This part closes the gear chamber at the front of a robot's elbow and carries the hollow shaft that turns the forearm. From the elbow's front face and the shaft's axis: two angular bearings, 120 x 150 x 16, start 2 and 26 mm ahead; a lip seal, 130 x 150 x 10, ends 54 mm ahead, and the shaft's flange turns from 56 mm on; a 44 mm bush, turned to set backlash, stands 104.2 mm left and 0.5 mm low, its flange seated 46 mm ahead under two M6 screws, 31 mm above and below; a motor pinion ends behind the face, 141.4 mm left and 22 mm low. The elbow's face reaches 108 mm round the shaft, 58 round the bush and 47 round the pinion; it is open to 96.5, 41 and 11 mm round them. Bending reaches about 2,000 N m; grease stays in, splashes out, and the part must return to its place after opening. Yearly need: 3,000.

Both bearings want one stiff ring, so the nose is a thick-walled cone on a 16 mm plate that follows the elbow's face. At 3,000 a year a gravity die pays, and A356-T6 keeps the weight at the elbow low.

The bearing seats are bored to 149.98 mm from the two sides and leave an 8 mm shoulder of 143 mm bore between them. It sets the outer rings apart, and the front seat runs on to hold the seal. The bush has a 44 mm bore 46 mm long, and a milled flat with two threads for its clamp screws.

Nine M5 screws hold the plate, with 6 mm of metal under each head and scallops in the cone to reach them. Two 5 mm dowels bring the nose back to its place: one hole is reamed, the other is a slot 7 mm long that points at the first and takes up the scatter in their distance. A threaded port over the pinion serves for grease.

The part in build123d (millimetres):

```python
"""J4 nose. x points forward along the shaft's axis, y left and z up; the elbow's front face is at x = 250."""

import functools
import math
from collections import namedtuple
from dataclasses import dataclass
from build123d import *

Gear = namedtuple("Gear", "module teeth shift start end")
Ring = namedtuple("Ring", "bore outside width")
Plug = namedtuple("Plug", "size pitch length face")  # DIN 906, and its spot face
DRAFT, STOCK, SPOT_FACE, LEAD_IN = 1.5, 3, 1.6, 0.5  # on castings: draft, machining stock, depth of spot faces; chamfer on seats and shafts
SNUG = 0.02
BACKLASH, PRESSURE_ANGLE = 0.05, 20  # backlash in modules
DRILL_POINT, JIG_POINT = 140, 118  # on the mill, on the drill press
PITCH = {3: 0.5, 4: 0.7, 5: 0.8, 6: 1, 8: 1.25, 10: 1.5, 12: 1.75}
CLEARANCE = {3: 3.4, 4: 4.5, 5: 5.5, 6: 6.6, 8: 9, 10: 11, 12: 13.5}
HEAD = {3: 5.5, 4: 7, 5: 8.5, 6: 10, 8: 13, 10: 16, 12: 18}
HEAD_ROOM = {3: 6.5, 4: 8, 5: 9.5, 6: 11, 8: 14.5, 10: 17.5, 12: 22}
HEXAGON = {3: 2.5, 4: 3, 5: 4, 6: 5, 8: 6, 10: 8, 12: 10}
DOWEL_D = 5
DOWEL_DEPTH = 7
DOWEL_SLOT = 7
PLUG = Plug(10, 1, 8, 16)
MARK_D, MARK_DEPTH = 3, 2  # witness holes, a pair across each joint, in line at its zero
BARREL_R = 108
BARREL_FRONT = 250
NOSE_FRONT = 304
NOSE_R = 85
NOSE_PLATE = 16
NOSE_CIRCLE, NOSE_ANGLES = 204, range(60, 301, 48)
J4_BACKLASH = 0.03
RING_GEAR, COUNTER_PINION = Gear(1.5, 124, -0.3, 234, 249), Gear(1.5, 14, 0.3, 233, 251)
J4_WHEEL, J4_PINION = Gear(0.8, 96, -0.3, 222, 231), Gear(0.8, 14, 0.3, 37, 48)
BUSH_SEAT, BUSH_FACE, BUSH_FLANGE_R, ECCENTRICITY = 44, 296, 23, 1
BUSH_EAR = 31
EAR_WASHER = Ring(6.4, 14, 2)
J4_MOTOR_ANGLE = -30
SPINDLE_BEARING = Ring(120, 150, 16)
SPINDLE_BEARING_X = (252, 276)
WHEEL_LOBE_R = 56
MOTOR_LOBE_R = 47
FLIP = Rot(180, 0, 0)


def up(z):
    return Pos(0, 0, z)


def spun(angle):
    return Rot(0, 0, angle)


def ahead(x, y=0, z=0):
    """A place whose own z points forward; its own x and y are the link's y and z."""
    return Plane((x, y, z), (0, 1, 0), (1, 0, 0)).location


def polar(radius, angle, centre=(0, 0)):
    return centre[0] + radius * math.cos(math.radians(angle)), centre[1] + radius * math.sin(math.radians(angle))


def evenly(count, first=0):
    return [first + 360 * k / count for k in range(count)]


def circle_of(place, diameter, angles):
    return [place * Pos(*polar(diameter / 2, angle)) for angle in angles]


def centres(a, b):
    return a.module * (a.teeth + b.teeth) / 2


def angle_to(point, centre=(0, 0)):
    return math.degrees(math.atan2(point[1] - centre[1], point[0] - centre[0]))


def lean(height, angle=DRAFT):
    return abs(height) * math.tan(math.radians(angle))


def box_outline(x0, x1, y0, y1, radius=0):
    return [(x0, y0, radius), (x1, y0, radius), (x1, y1, radius), (x0, y1, radius)]


def centred(width, height, radius=0):
    return box_outline(-width / 2, width / 2, -height / 2, height / 2, radius)


def belt(*circles):
    """The outline that wraps circles (x, y, radius), given anticlockwise."""
    normals = [math.degrees(math.atan2(b[1] - a[1], b[0] - a[0]) - math.acos((a[2] - b[2]) / math.dist(a[:2], b[:2]))) for a, b in zip(circles, circles[1:] + circles[:1])]
    corners = []
    for k, (x, y, radius) in enumerate(circles):
        wrap = (normals[k] - normals[k - 1]) % 360
        parts = math.ceil(wrap / 130)
        reach = radius / math.cos(math.radians(wrap / parts / 2))
        corners += [(*polar(reach, normals[k - 1] + wrap * (i + 0.5) / parts, (x, y)), radius) for i in range(parts)]
    return corners


def bends(corners, inset=0):
    """For each corner of an outline moved inward by inset: where its arc starts, passes and ends, and its radius (negative if hollow)."""
    points, found = [Vector(x, y) for x, y, _ in corners], []
    for k, (_, _, radius) in enumerate(corners):
        a, b = (points[k] - points[k - 1]).normalized(), (points[(k + 1) % len(points)] - points[k]).normalized()
        turn = math.atan2(a.cross(b).Z, a.dot(b))
        side, inward = math.copysign(1, turn), Vector(-a.Y - b.Y, a.X + b.X).normalized()
        corner = points[k] + inward * (inset / math.cos(turn / 2))
        radius = max(radius - side * inset, 0) if radius else 0
        reach = radius * math.tan(abs(turn) / 2)
        found.append((corner - a * reach, corner + inward * (side * radius * (1 / math.cos(turn / 2) - 1)), corner + b * reach, side * radius))
    return found


def outline(corners, inset=0):
    arcs, edges = bends(corners, inset), []
    for (start, middle, end, radius), following in zip(arcs, arcs[1:] + arcs[:1]):
        if radius:
            edges.append(Edge.make_three_point_arc(start, middle, end))
        if (following[0] - end).length > 1e-6:
            edges.append(Edge.make_line(end, following[0]))
    return Face(Wire(edges))


def prism(place, corners, height, inset=0):
    with BuildPart() as body:
        extrude(outline(corners, inset), height, dir=(0, 0, 1))
    return place * body.part


def slab(place, corners, height, edge=0, draft=DRAFT, inset=0):
    """An outline drawn up (or down) with draft, its far edge rounded."""
    with BuildPart() as body:
        extrude(outline(corners, inset), abs(height), taper=draft)
        if edge:
            fillet(body.faces().sort_by(Axis.Z)[-1].edges(), edge)
        if height < 0:
            mirror(about=Plane.XY, mode=Mode.REPLACE)
    return place * body.part


def lathed(points, place=Location()):
    """A body of revolution from corners (r, z) or (r, z, radius)."""
    with BuildPart() as body:
        revolve(Plane.XZ * outline([(*point, 0)[:3] for point in points]), Axis.Z)
    return place * body.part


def boss(place, diameter, height, edge=0, draft=DRAFT):
    return lathed([(0, 0), (diameter / 2, 0), (diameter / 2 - lean(height, draft), height, edge), (0, height)], place)


@dataclass
class Flat:
    """A face milled flat: the stock above it goes."""

    place: Location
    corners: list
    stock: float = 2 * STOCK + 2

    def cuts(self):
        return [prism(self.place, self.corners, self.stock)]


@dataclass
class Seat:
    """A stepped bore (diameter, depth) with a lead-in."""

    places: list
    steps: list
    lead: float = LEAD_IN

    def cuts(self):
        mouth, top = self.steps[0][0] / 2, -self.lead
        points = [(0, 0), (mouth + self.lead, 0)] if self.lead else [(0, 0)]
        for diameter, depth in self.steps:
            points += [(diameter / 2, top), (diameter / 2, -depth)]
            top = -depth
        cut = lathed(points + [(0, top)])
        return [place * cut for place in self.places]


@dataclass
class Drilled:
    """A drilled hole; blind ones end in the drill's point. head: a counterbore (diameter, height) above the place; sink: a countersink's diameter."""

    places: list
    diameter: float
    depth: float
    blind: bool = False
    head: tuple = ()
    sink: float = 0
    reamed: bool = False
    point: float = DRILL_POINT

    def cuts(self):
        r = self.diameter / 2
        points = [(0, 0), (r, 0)]
        if self.head:
            points = [(0, self.head[1]), (self.head[0] / 2, self.head[1]), (self.head[0] / 2, 0), (r, 0)]
        if self.sink:
            points = [(0, 0), (self.sink / 2, 0), (r, r - self.sink / 2)]
        cut = lathed(points + [(r, -self.depth), (0, -self.depth - self.blind * lean(r, 90 - self.point / 2))])
        return [place * cut for place in self.places]


@dataclass
class Tapped:
    """A thread, drawn at its major diameter; the drill of a blind one goes two pitches further."""

    places: list
    size: float
    depth: float
    blind: bool = True
    fine: float = 0

    @property
    def pitch(self):
        return self.fine or PITCH[self.size]

    @property
    def core(self):
        return round(self.size - self.pitch + 0.01, 1)

    def cuts(self):
        r, core, floor = self.size / 2, self.core / 2, self.depth + 2 * self.pitch
        end = [(core, -self.depth), (core, -floor), (0, -floor - lean(core, 90 - DRILL_POINT / 2))] if self.blind else [(0, -self.depth)]
        cut = lathed([(0, 0), (r, 0), (r, -self.depth), *end])
        return [place * cut for place in self.places]

    def listed(self):
        return [{"male": False, "d": self.size, "pitch": self.pitch, "from": p.position, "to": (p * up(-self.depth)).position} for p in self.places]


@dataclass
class Screws:
    """A set of like screws: the places under their heads, and the grip from there to the thread."""

    places: list
    size: int
    length: float
    grip: float
    standard: str = "ISO4762"

    def holes(self, sunk=0):
        sink = 2.24 * self.size if self.standard == "ISO10642" else 0
        return Drilled(self.places, CLEARANCE[self.size], self.grip, head=(HEAD_ROOM[self.size], sunk) if sunk else (), sink=sink)

    def threads(self, through=0):
        depth = through or self.length - self.grip + 1.5 * PITCH[self.size]
        return Tapped([p * up(-self.grip) for p in self.places], self.size, depth, not through)

    def moved(self, *frames):
        return Screws([frame * p for frame in frames for p in self.places], self.size, self.length, self.grip, self.standard)

    def fitted(self, *frames):
        return [p * make_screw(self.standard, self.size, self.length) for p in self.moved(*frames or [Location()]).places]

    def bought(self):
        return {"bought": f"{self.standard} M{self.size}x{self.length}", "finish": "blackened steel"}


def cuts(*features):
    return [cut for feature in features for cut in feature.cuts()]


COUNTER_AT = (centres(RING_GEAR, COUNTER_PINION) - (BACKLASH * RING_GEAR.module - J4_BACKLASH / 2) / math.tan(math.radians(PRESSURE_ANGLE)), 0)
BUSH_PLACE = ahead(0, *polar(ECCENTRICITY, J4_MOTOR_ANGLE, COUNTER_AT)) * spun(90)  # the ears of the eccentric bush are on its own x
J4_MOTOR_AT = polar(centres(J4_WHEEL, J4_PINION), J4_MOTOR_ANGLE, COUNTER_AT)
GEAR_CASE = belt((0, 0, BARREL_R), (*J4_MOTOR_AT, MOTOR_LOBE_R), (*COUNTER_AT, WHEEL_LOBE_R + 2))
NOSE_SPOTS = [polar(NOSE_CIRCLE / 2, a) for a in NOSE_ANGLES] + [polar(50, 65, COUNTER_AT), polar(37, 0, J4_MOTOR_AT), polar(37, -90, J4_MOTOR_AT)]
NOSE_SCREWS = Screws([ahead(BARREL_FRONT + 6, *spot) for spot in NOSE_SPOTS], 5, 16, 6)
NOSE_DOWELS = [ahead(BARREL_FRONT, *spot) for spot in (polar(NOSE_CIRCLE / 2, 180), polar(36, -45, J4_MOTOR_AT))]
EAR_SCREWS = Screws(circle_of(up(NOSE_FRONT + EAR_WASHER.width), 2 * BUSH_EAR, evenly(2)), 6, 25, NOSE_FRONT + EAR_WASHER.width - BUSH_FACE)
NOSE_PLUG = ahead(BARREL_FRONT + NOSE_PLATE - SPOT_FACE, *J4_MOTOR_AT)


def plug_port(places, depth, plug=PLUG):
    """A spot face and a fine thread into a gear chamber."""
    face = Seat([p * up(SPOT_FACE) for p in places], [(plug.face, SPOT_FACE)], 0)
    return face, Tapped(places, plug.size, plug.length + 3, False, plug.pitch), Drilled(places, plug.size - plug.pitch, depth)


def witness_hole(place, depth=MARK_DEPTH):
    return Drilled([place], MARK_D, depth, blind=True, point=JIG_POINT)


def on_rim(axis, angle, radius, along):
    """A place on a round face about that axis, its z outward."""
    return axis * spun(angle) * ahead(radius, 0, along)


def dowel_holes(places, depth=DOWEL_DEPTH):
    return Drilled(places, DOWEL_D, depth, blind=True, reamed=True)


def dowel_slot(place, other, depth=DOWEL_DEPTH):
    """It points at the other dowel, and so takes up the scatter of their distance"""
    along = spun(angle_to(tuple((place.inverse() * other).position)))
    return Flat(place * along * up(-depth), centred(DOWEL_SLOT, DOWEL_D, DOWEL_D / 2), depth)


def hole_and_slot(places, depth=DOWEL_DEPTH):
    """In the piece that goes over a pair of dowels."""
    first, second = places
    return dowel_holes([first], depth), dowel_slot(second, first, depth)


NOSE_BACK = Flat(ahead(BARREL_FRONT) * FLIP, box_outline(-115, 195, -115, 115))
NOSE_FACE = Flat(ahead(NOSE_FRONT), centred(190, 190, 95))
NOSE_REAR_SEAT = Seat([NOSE_BACK.place], [(SPINDLE_BEARING.outside - SNUG, SPINDLE_BEARING_X[0] + SPINDLE_BEARING.width - BARREL_FRONT), (143, 27)])
NOSE_FRONT_SEAT = Seat([NOSE_FACE.place], [(SPINDLE_BEARING.outside - SNUG, NOSE_FRONT - SPINDLE_BEARING_X[1])])
NOSE_BUSH_FLAT = Flat(BUSH_PLACE * up(BUSH_FACE), belt((BUSH_EAR, 0, 19), (0, 0, BUSH_FLANGE_R + 1.5), (-BUSH_EAR, 0, 19), (0, 0, 30)), NOSE_FRONT - BUSH_FACE)
NOSE_BUSH_SEAT = Seat([NOSE_BUSH_FLAT.place], [(BUSH_SEAT, BUSH_FACE - BARREL_FRONT + 0.5)], 1)
NOSE_DOWEL_SEATS = hole_and_slot([p * FLIP for p in NOSE_DOWELS])
BUSH_BOSS = belt((BUSH_EAR, 0, 12), (0, 0, 29), (-BUSH_EAR, 0, 12), (0, 0, 29))
NOSE_MARK = witness_hole(on_rim(ahead(0), 90, NOSE_R + 4.5, NOSE_FRONT - 4), MARK_DEPTH + 1.5)


@functools.cache
def nose_skin():
    back, front = BARREL_FRONT - STOCK, NOSE_FRONT + STOCK
    with BuildPart() as skin:
        add(slab(ahead(back), GEAR_CASE, NOSE_PLATE + STOCK, 5, inset=1))
        add(lathed([(0, back), (BARREL_R, back), (BARREL_R - 0.5, BARREL_FRONT + 12, 30), (NOSE_R, front), (0, front)], ahead(0)))
        fillet(skin.edges(Select.NEW), 6)
        add(slab(BUSH_PLACE * up(back), BUSH_BOSS, BUSH_FACE + STOCK - back, 3))
        for place, diameter in ((ahead(0), 140), (BUSH_PLACE, BUSH_SEAT - 4)):
            add(boss(place * up(front + 1), diameter, back - front - 2, draft=2), mode=Mode.SUBTRACT)
        for angle in NOSE_ANGLES:  # scallops for the screw heads
            add(slab(ahead(front) * spun(angle) * Pos(NOSE_CIRCLE / 2, 0), box_outline(-7.5, 30, -7.5, 7.5, 7), BARREL_FRONT + NOSE_SCREWS.grip + SPOT_FACE - front), mode=Mode.SUBTRACT)
    return skin.part


def with_hexagon(points, top, across, depth):
    with BuildPart() as screw:
        add(lathed(points))
        with BuildSketch(Plane.XY.offset(top)):
            RegularPolygon(across / 2, 6, major_radius=False)
        extrude(amount=-depth, mode=Mode.SUBTRACT)
    return screw.part


@functools.cache
def make_screw(standard, size, length):
    r, tip = size / 2, min(0.12 * size, 0.6)
    shank = [(0, -length), (r - tip, -length), (r, tip - length)]
    if standard == "ISO10642":
        return with_hexagon(shank + [(r, -0.62 * size), (1.12 * size, 0), (0, 0)], 0, HEXAGON[size - 1], 0.44 * size)
    if standard == "headless":
        return with_hexagon(shank + [(r, 0), (0, 0)], 0, r, 0.4 * size)
    head = HEAD[size] / 2
    return with_hexagon(shank + [(r, 0), (head, 0), (head, 0.9 * size), (head - 0.09 * size, size), (0, size)], size, HEXAGON[size], 0.55 * size)


with BuildPart() as nose:
    add(nose_skin())
    add(cuts(NOSE_BACK, NOSE_FACE, NOSE_BUSH_FLAT), mode=Mode.SUBTRACT)
    add(cuts(NOSE_REAR_SEAT, NOSE_FRONT_SEAT, NOSE_BUSH_SEAT, EAR_SCREWS.moved(BUSH_PLACE).threads(), NOSE_SCREWS.holes(36)), mode=Mode.SUBTRACT)
    add(cuts(*NOSE_DOWEL_SEATS, *plug_port([NOSE_PLUG], NOSE_PLATE), NOSE_MARK), mode=Mode.SUBTRACT)

result = nose.part
```
